- Job: props the seat tube of a pedal tricycle against the rider's weight, on the right side.
- Datum: x forward from the rear axle, y to the left, z up from the ground, in mm.
- Lower neighbour: a 25 mm round tube along x at y = −85, z = 270, straight from x = 425 to 479. A square post stands behind x = 425.
- Upper neighbour: the seat tube, 35 mm round, from (785, 0, 270), leaning back 24°. It keeps this diameter for 320 mm.
- Both neighbours are S355 steel.
- Another tube lands on the seat tube's left half, so stay right of y = 0.
- A chain runs at y = −46, below z = 350.
- Load: 530 N of compression, doubled over potholes.
- Outdoors, in rain.
- 10,000 a year.

This is a strut between two round tubes, so a straight tube does it, sawn and fish-mouthed at both ends for MIG welding. It is S355 like its neighbours, and powder coated.

Strength doesn't set the size. An 18 × 1.5 mm tube has 78 mm² of steel, and 1,060 N gives 14 MPa. The room at the top does: the stay is aimed 8 mm right of the seat tube's axis, and its inner edge meets the tube about 3 mm right of the centre plane. A 25 mm tube aimed the same way would cross that plane.

The top is aimed 290 mm up the seat tube, high enough to work against the saddle's lever and still on the full 35 mm diameter. The foot is aimed at x = 436, on the straight part of the lower tube and just ahead of the post. On the way up the stay crosses the chain's plane at about z = 409, well above the chain.

The part in CadQuery (millimetres):

```python
"""Right stay."""

import cadquery as cq

X = cq.Vector(1, 0, 0)
BB = cq.Vector(785, 0, 270)
SEAT_TILT = 24
SEAT_D = 35
STAY_D = 25
STAY_FOOT = 436
STAY_FOOT_Y = 88
RAIL_Y = 85

SEAT = cq.Location(BB, cq.Vector(0, 1, 0), -SEAT_TILT)


def spot(place, *point):
    return cq.Vector(*(place * cq.Location(cq.Vector(*point))).toTuple()[0])


def rod(a, b, d):
    way = b - a
    return cq.Solid.makeCylinder(d / 2, way.Length, a, way)


foot = cq.Vector(STAY_FOOT, -STAY_FOOT_Y, BB.z)
top = spot(SEAT, 0, -8, 290)
heading = (top - foot).normalized()

# The piece starts at its own origin along z
plane = cq.Plane(origin=foot, xDir=X - heading * X.dot(heading), normal=heading)
rail = cq.Vector(STAY_FOOT, -RAIL_Y, BB.z)
rail_cut = rod(plane.toLocalCoords(rail - X * 40), plane.toLocalCoords(rail + X * 40), STAY_D)
seat_cut = rod(
    plane.toLocalCoords(spot(SEAT, 0, 0, 290 + 50)),
    plane.toLocalCoords(spot(SEAT, 0, 0, 290 - 50)),
    SEAT_D,
)

result = (
    cq.Workplane("XY")
    .circle(18 / 2)
    .circle(18 / 2 - 1.5)
    .extrude((top - foot).Length)
    .cut(cq.Workplane(obj=rail_cut))
    .cut(cq.Workplane(obj=seat_cut))
)
```
